Four sprung beaters on a turning rotor ring the steel bars of a small xylophone. This is the striking end of a beater.
- Fits on the end of a straight spring stem, 6 mm across with a flat ground end, and must stay on for good.
- Its striking point lies 1.5 mm beyond the stem's end. This sets how far the beater reaches, so it must repeat from piece to piece without adjustment.
- It meets a flat steel bar at a changing angle while the stem bows by 20 to 30 degrees, and must roll over the bar without catching.
- The stem's line can pass within 17 mm of a bar's side edge; the head must not overhang that edge.
- At most 5 g, so that the stem settles before the next blow, 0.46 s later.
- About 2 m/s at the tip, indoors.
- Four are needed in all.

Low mass and a rolling contact decide this part. The face is a ball crown of 11 mm radius, so the contact point moves smoothly as the stem bows. The drum behind it is 22 mm across, which keeps the head 6 mm inside the nearest bar edge.

Solid, it would weigh about 11 g. Turned from 6061 aluminium and hollowed from behind, 20 mm wide and 7.5 deep, it keeps a 1 mm wall and weighs 4.4 g.

A 6.1 mm socket goes on from the hollow to 12.5 mm below the rim. The head is 14 mm high, so 1.5 mm is left between the socket's flat floor and the striking point. Pushed home on the stem's ground end and glued, every head gives the same reach. The socket grips nearly 5 mm of stem, and a small cone at its mouth guides the stem in.

The crown is turned first on the bar; the piece is then held by its drum for hollowing. Tumbling takes off the burrs.

The model, in CadQuery:

```python
"""Beater head. A hollow drum with a ball crown, which rolls on the key as the stem gives way. The stem ends on the flat floor of a socket in the crown."""

import math
import cadquery as cq

SPRING_HOLE = 6.1
HEAD_D, HEAD_H, HEAD_DRUM, HEAD_CROWN = 22, 14, 9, 11
HEAD_WALL, HEAD_HOLLOW, HEAD_SEAT = 1, 7.5, 12.5  # a hollow cap of 4.4 g; depths from its rim
LEAD = 0.4

r, edge, socket = HEAD_D / 2, 2 * LEAD, SPRING_HOLE / 2
crown = math.sqrt(HEAD_CROWN**2 - (HEAD_CROWN - HEAD_H + HEAD_DRUM) ** 2)
crown_mid = (crown / 2, HEAD_H - HEAD_CROWN + math.sqrt(HEAD_CROWN**2 - (crown / 2) ** 2))

bore = (
    cq.Workplane("XZ")
    .polyline([
        (0, 0),
        (r - HEAD_WALL, 0),
        (r - HEAD_WALL, HEAD_HOLLOW),
        (socket + LEAD, HEAD_HOLLOW),
        (socket, HEAD_HOLLOW + LEAD),
        (socket, HEAD_SEAT),
        (0, HEAD_SEAT),
    ])
    .close()
    .revolve(360, (0, 0), (0, 1))
)

head = (
    cq.Workplane("XZ")
    .moveTo(0, 0)
    .lineTo(r - LEAD, 0)
    .lineTo(r, LEAD)
    .lineTo(r, HEAD_DRUM - edge)
    .lineTo(r - edge, HEAD_DRUM)
    .lineTo(crown, HEAD_DRUM)
    .threePointArc(crown_mid, (0, HEAD_H))
    .close()
    .revolve(360, (0, 0), (0, 1))
    .cut(bore)
)

result = head
```
